A welding robot stands on a welded steel column. This part gives it a true seat there.

Measured from the column's centre:
- Below: a welded cap, 270 mm square and not flat, with eight M12 threads at the corners and mid-sides of a 200 mm square. 
- Above: the robot's foot, 370 mm square and hollow within 350 mm diameter. It takes four M16 bolts from above on a 320 mm square.
- Two 12 mm locating pins, 30 mm long and half sunk, stand 170 mm forward and 132 mm to each side.
- Overturning moment 2,450 N m in any direction, and twice that in an emergency stop.
- Indoor workshop; people handle the edges.
- 400 a year.

The foot needs a flat face and accurate pin holes, which a welded cap cannot offer. So this is a loose plate, finished before it is bedded in epoxy, which takes up the cap's warp, and screwed on.

It is S235, plasma-cut from 25 mm plate and faced to 23 mm. The M16 bolts lie outside the cap, so the plate must carry their pull. Tipped over a corner in an emergency stop, one bolt pulls with 4,900 / 0.453 = 10.8 kN, 85 mm outside the nearest M12. Across the plate there the stress is 920,000 / 20,000 ≈ 46 MPa, about a fifth of the steel's yield, and 23 mm also gives the M16 threads 1.4 diameters.

The M12 heads stand in the hollow of the foot, so they need no counterbores. The pin holes are reamed 15 mm deep. Four 9 mm holes take screws that steady the plate while it is faced. Both rims have a 1 mm chamfer, because the plate overhangs and hands reach under it.

The part in build123d (millimetres):

```python
"""Pedestal top."""

import math
from dataclasses import dataclass
from build123d import *

DRAFT = 1.5  # on all castings
PITCH = {3: 0.5, 4: 0.7, 5: 0.8, 6: 1, 8: 1.25, 10: 1.5, 12: 1.75, 16: 2}
TAP_DRILL = {3: 2.5, 4: 3.3, 5: 4.2, 6: 5, 8: 6.8, 10: 8.5, 12: 10.2, 16: 14}
CLEARANCE = {3: 3.4, 4: 4.5, 5: 5.5, 6: 6.6, 8: 9, 10: 11, 12: 13.5, 16: 18}
DRILL_POINT = 140
X, Y, Z = Vector(1, 0, 0), Vector(0, 1, 0), Vector(0, 0, 1)
ORIGIN = (0, 0, 0)


def polar(r, angle):
    return r * math.cos(math.radians(angle)), r * math.sin(math.radians(angle))


def lean(height, draft=DRAFT):
    return height * math.tan(math.radians(draft))


def facing(at, out):
    """The plane through a point, with its z along out."""
    return Plane(Vector(at), x_dir=Y if abs(out.X) > 0.9 else X, z_dir=out)


def on(at, out, turn=0):
    return facing(at, out).location * Rot(0, 0, turn)


def ring(at, out, pcd, count, start=0, skip=()):
    """The points of a bolt circle."""
    return [facing(at, out).from_local_coords(polar(pcd / 2, start + 360 * k / count)) for k in range(count) if k not in skip]


def square(side, z):
    return [(i * side / 2, j * side / 2, z) for i, j in ((1, 1), (-1, 1), (-1, -1), (1, -1))]


def corners_of(at, size):
    return [(at[0] + i * size[0] / 2, at[1] + j * size[1] / 2) for i in (1, -1) for j in (1, -1)]


def closed(turns):
    """A face from its turns: each is a point or the three points of an arc, and straight lines join them."""
    edges = []
    for turn, after in zip(turns, turns[1:] + turns[:1]):
        if len(turn) == 3:
            edges.append(Edge.make_three_point_arc(*turn))
        if (after[0] - turn[-1]).length > 1e-6:
            edges.append(Edge.make_line(turn[-1], after[0]))
    face = Face(Wire(edges))
    return face if face.normal_at().Z > 0 else -face


def outline(corners):
    """A polygon through corners (x, y) or (x, y, radius)."""
    points, turns = [Vector(c[0], c[1]) for c in corners], []
    for k, (corner, p) in enumerate(zip(corners, points)):
        r = corner[2] if len(corner) > 2 else 0
        a, b = (points[k - 1] - p).normalized(), (points[(k + 1) % len(points)] - p).normalized()
        half = math.radians(a.get_angle(b)) / 2
        turns.append([p + a * (r / math.tan(half)), p + (a + b).normalized() * (r / math.sin(half) - r), p + b * (r / math.tan(half))] if r else [p])
    return closed(turns)


def spun(profile, at=ORIGIN, axis=Z):
    """A profile of corners (r, height) or (r, height, radius), revolved about an axis."""
    with BuildPart() as part:
        revolve(Plane.XZ * outline(profile), Axis.Z)
    return facing(at, axis) * part.part


@dataclass(frozen=True)
class Holes:
    """Like holes. at: their mouths; out: the way out of the metal; spot: a counterbore (diameter, height) that ends at the mouth."""

    kind: str  # drill, tap or ream
    d: float
    depth: float
    out: Vector
    at: list
    through: bool = False
    spot: tuple = None

    @property
    def drill(self):
        return TAP_DRILL[self.d] if self.kind == "tap" else round(self.d - 0.2, 1) if self.kind == "ream" else self.d

    @property
    def drilled(self):
        return self.depth + (0 if self.through or self.kind == "drill" else 3 * PITCH[self.d] if self.kind == "tap" else 0.5)

    def cutters(self):
        head = [(0, self.spot[1]), (self.spot[0] / 2, self.spot[1]), (self.spot[0] / 2, 0), (self.d / 2, 0)] if self.spot else [(0, 0.5), (self.d / 2, 0.5)]
        core = [(self.drill / 2, -self.depth), (self.drill / 2, -self.drilled)] if self.drilled > self.depth else []
        point = 0 if self.through else lean(self.drill / 2, 90 - DRILL_POINT / 2)
        hole = spun([*head, (self.d / 2, -self.depth), *core, (0, -self.drilled - point)])
        return [on(p, self.out) * hole for p in self.at]

    def mates(self, kind, d, depth, gap=0, flip=False, shift=ORIGIN, **more):
        """The holes in line with these in another piece, gap further out."""
        return Holes(kind, d, depth, -self.out if flip else self.out, [Vector(p) + self.out * gap + Vector(shift) for p in self.at], **more)


def machine(*features):
    for feature in features:
        add(feature.cutters(), mode=Mode.SUBTRACT)


TOP_T = 23
COLUMN_CAP_T = 20
TOP_SCREWS = 200
PLATE_R, PLATE_EDGE = 12, 1  # the corners; the chamfer on the plasma-cut edges that a hand meets
FOOT, FOOT_BOLTS, FOOT_DOWELS = 370, 320, (170, 132)  # four M16 on a 320 square, a 12 mm dowel and a diamond pin
FOOT_DOWEL = (12, 30)
COLUMN_CAP_TAPS = Holes("tap", 12, COLUMN_CAP_T, Z, square(TOP_SCREWS, COLUMN_CAP_T) + ring((0, 0, COLUMN_CAP_T), Z, TOP_SCREWS, 4), True)
TOP_HOLES = COLUMN_CAP_TAPS.mates("drill", CLEARANCE[COLUMN_CAP_TAPS.d], TOP_T, TOP_T - COLUMN_CAP_T, through=True)  # the screws' heads stand in the hollow of the base
TOP_TAPS = Holes("tap", 16, TOP_T, Z, square(FOOT_BOLTS, TOP_T), True)
TOP_TOOLING = Holes("drill", CLEARANCE[8], TOP_T, Z, [(x, y, TOP_T) for x, y in corners_of((0, 0), (FOOT_BOLTS - 100, FOOT_BOLTS))], True)  # they steady the plate while it is faced
TOP_DOWELS = Holes("ream", FOOT_DOWEL[0], FOOT_DOWEL[1] / 2, Z, [(FOOT_DOWELS[0], side * FOOT_DOWELS[1], TOP_T) for side in (1, -1)])


def plate(side, thick, *holes, overhangs=False):
    with BuildPart() as part:
        with BuildSketch():
            RectangleRounded(side, side, PLATE_R)
        extrude(amount=thick)
        lower, _, upper = part.edges().group_by(Axis.Z)
        chamfer(upper + lower if overhangs else upper, PLATE_EDGE)
        machine(*holes)
    return part.part


result = plate(FOOT, TOP_T, TOP_HOLES, TOP_TAPS, TOP_TOOLING, TOP_DOWELS, overhangs=True)
```
